The deck closes the top of a robot's round electronics drum and carries a laser scanner of 4.5 kg plus 5 kg of the user's equipment. Fifty a year.

Origin on the drum's axis, y forward. The drum is 390 mm in diameter. Eight posts with M4 threads stand evenly on a 187.3 mm radius, the first 11.25° to the left of dead astern. The drum's wall ends 0.3 mm below and gives no support.

The scanner's feet need M6 threads at x ±105.5, y −14 and 10. An aerial socket with an M10 thread sits at x −22, y −30. At the rear a panel of switches and sockets lies on top, held by M3 screws at x ±73.5, y −130.5 and −168.5. Its fittings hang through the deck within x ±64, y −174 to −129.5.

Users lift the deck off for service. It should not sag visibly.

Sag sets the thickness. With all 9.5 kg at the centre and the rim resting on the posts' circle, a plain disc sinks 0.53·P·r² / (E·t³) = 0.53 × 93 × 187² / (70 000 × 27) = 0.9 mm at 3 mm thickness. At 2 mm it would be 3 mm. The rear opening adds a little, but the scanner stands ahead of it.

So the deck is a 3 mm disc of 5052, 390 mm across like the drum, laser-cut, brushed and powder coated. It weighs about 1 kg, or about 6 kg with the scanner on it.

The scanner's four 8.7 mm holes take pressed M6 nuts from below, because 3 mm is too thin for an M6 thread and loose nuts could not be reached. The panel's small M3 screws do hold in 3 mm, six turns, so those holes are tapped directly.

The opening is 134 × 48 mm with 5 mm corners. It clears every fitting and leaves 5 mm of metal beside the panel's threads. Two spare 5 mm holes lie at the left.

The part in FreeCAD (millimetres):

```python
"""Deck."""

import math
import FreeCAD as App
import Part
from FreeCAD import Vector

THIN = 1.5
PLATE = 3
CLEAR = {3: 3.4, 4: 4.5, 5: 5.5, 6: 6.6}
CLINCH = {4: (5.4, 7.9, 2), 6: (8.7, 11, 4)}  # self-clinching nuts: shank, body, height
EDGE_BREAK = 0.3  # the outer sheets are too large to tumble, and are brushed on both faces while flat
DRUM_D = 390
DRUM_R = DRUM_D / 2
FLOOR_R = DRUM_R - THIN - 0.2
SONARS = 16
SONAR_STEP = 360 / SONARS
SONAR_ANGLES = [k * SONAR_STEP for k in range(SONARS)]
VENT_ANGLES = SONAR_ANGLES[::2]
POST_ANGLES = [a - SONAR_STEP / 2 for a in VENT_ANGLES]
POST_D = 12
POST_R = FLOOR_R - POST_D / 2
PANEL_Y = -149.5
PANEL_SCREWS = (147, 38)
WINDOW, WINDOW_Y, WINDOW_R = (134, 48), -151, 5
SPARE_HOLES, SPARE_HOLE_D = [(-170, 10), (-135, 120)], 5
AERIAL_SOCKET_AT = (-22, -30)
AERIAL_HOLE_D = 10.2
SCANNER = (155, 156, 185)
BRACKET_Y = -2
BRACKET_PITCH = 24
BRACKET_BOLT_OUT = 28


def polar(angle, r):
    """A place on the drum, angle degrees from dead astern."""
    return r * math.sin(math.radians(angle)), -r * math.cos(math.radians(angle))


def grid(pitch, centre=(0, 0)):
    return [(centre[0] + i * pitch[0] / 2, centre[1] + j * pitch[1] / 2) for i in (-1, 1) for j in (-1, 1)]


def cut_edges(shape, t):
    """Where the outline and the windows of a sheet of thickness t meet its two faces. Small holes and bend reliefs are left out."""
    return [e for e in shape.Edges if e.Length > (40 if len(e.Vertexes) == 1 else 3.5 * t)]


def holes(places, d):
    return [Part.makeCylinder(d / 2, PLATE, Vector(x, y, 0)) for x, y in places]


POSTS = [polar(a, POST_R) for a in POST_ANGLES]
PANEL_HOLES = grid(PANEL_SCREWS, (0, PANEL_Y))
BRACKET_BOLTS = grid((SCANNER[0] + 2 * BRACKET_BOLT_OUT, BRACKET_PITCH), (0, BRACKET_Y))
brushed = True

window = Part.makeBox(WINDOW[0], WINDOW[1], PLATE, Vector(-WINDOW[0] / 2, WINDOW_Y - WINDOW[1] / 2, 0))
window = window.makeFillet(WINDOW_R, [e for e in window.Edges if e.BoundBox.ZLength > PLATE / 2])

deck = Part.makeCylinder(DRUM_R, PLATE)
deck = deck.cut(
    holes(POSTS, CLEAR[4])
    + holes(BRACKET_BOLTS, CLINCH[6][0])
    + holes(SPARE_HOLES, SPARE_HOLE_D)
    + holes([AERIAL_SOCKET_AT], AERIAL_HOLE_D)
    + [window]
    + holes(PANEL_HOLES, 3)
)
if brushed:
    deck = deck.makeChamfer(EDGE_BREAK, cut_edges(deck, PLATE))

result = deck
Part.show(result)
```
